Under each half of a drone's wing, two motor controllers hang on a metal cover that closes a window in the lower skin. The skin is 0.5 mm plastic and cannot hold screws. This part edges the window from inside and holds the cover.

- Datum: the window's centre, on the skin's outer face. The skin is flat there.
- The cover is 86 x 108 and 1.5 thick, with corners of radius 4, and must lie flush with the skin. The window is 0.6 larger all round.
- Four 2.2 x 6.5 thread-forming screws hold the cover, at ±36 and ±50.
- The controllers side by side take 79.5 x 66.5, with the longer size along the 86 side. Their leads leave at both ends of the 66.5 length and need 12 mm to bend.
- Cover and controllers weigh 0.19 kg; loads reach 4 g.
- The cover comes off for repairs.
- Two per aircraft, 200 a year.

Cover and controllers weigh 7.5 N at 4 g, under 2 N for each screw, so strength is no issue. What the frame must give is a flush seat, threads that last and a wide glue face on thin skin. One sintered PA12 part does all three, and 200 a year would not repay a mould.

The frame is 96 x 120 mm and 4 mm thick. It overlaps the skin by 4.4 mm on the long sides and 5.4 mm at the ends, which is the bond. A recess the size of the window lets the cover in until it is flush, and leaves 3.15 mm of frame behind it.

The opening is 81 x 92 mm. That clears the controllers by 0.75 mm at each side and gives the leads 12.75 mm at each end.

The screws sit in the wider end strips, in bosses 7 mm across and 6 mm deep. Each screw bites 5 mm into a 1.7 mm pilot hole, more than the frame's own thickness would offer.

CAD program (build123d, mm):

```python
"""Controller frame. Bonded inside the lower skin; z = 0 is the skin's outer face."""

from build123d import *

GLUE = 0.15
SEAM = 0.6  # gap round the cover
PILOT = 1.7  # hole for a 2.2 thread-forming screw
SKIN = 0.5
BAY_COVER = (86, 108)
BAY_COVER_T = 1.5
BAY_SCREWS = (72, 100)
BAY_FRAME, BAY_OPENING = (96, 120, 4), (81, 92)  # the opening takes the controllers with their leads bent
UP = (Align.CENTER, Align.CENTER, Align.MIN)

length, width = BAY_COVER
with BuildPart() as frame:
    with BuildSketch(Plane.XY.offset(SKIN + GLUE)):
        RectangleRounded(*BAY_FRAME[:2], 5)
        RectangleRounded(*BAY_OPENING, 2, mode=Mode.SUBTRACT)
    extrude(amount=BAY_FRAME[2])
    with BuildSketch():
        RectangleRounded(length + 2 * SEAM, width + 2 * SEAM, 4 + SEAM)
    extrude(amount=BAY_COVER_T, mode=Mode.SUBTRACT)
    with Locations((0, 0, BAY_COVER_T)):
        with GridLocations(*BAY_SCREWS, 2, 2):
            Cylinder(3.5, 6, align=UP)
            Cylinder(PILOT / 2, 20, mode=Mode.SUBTRACT)

result = frame.part
```
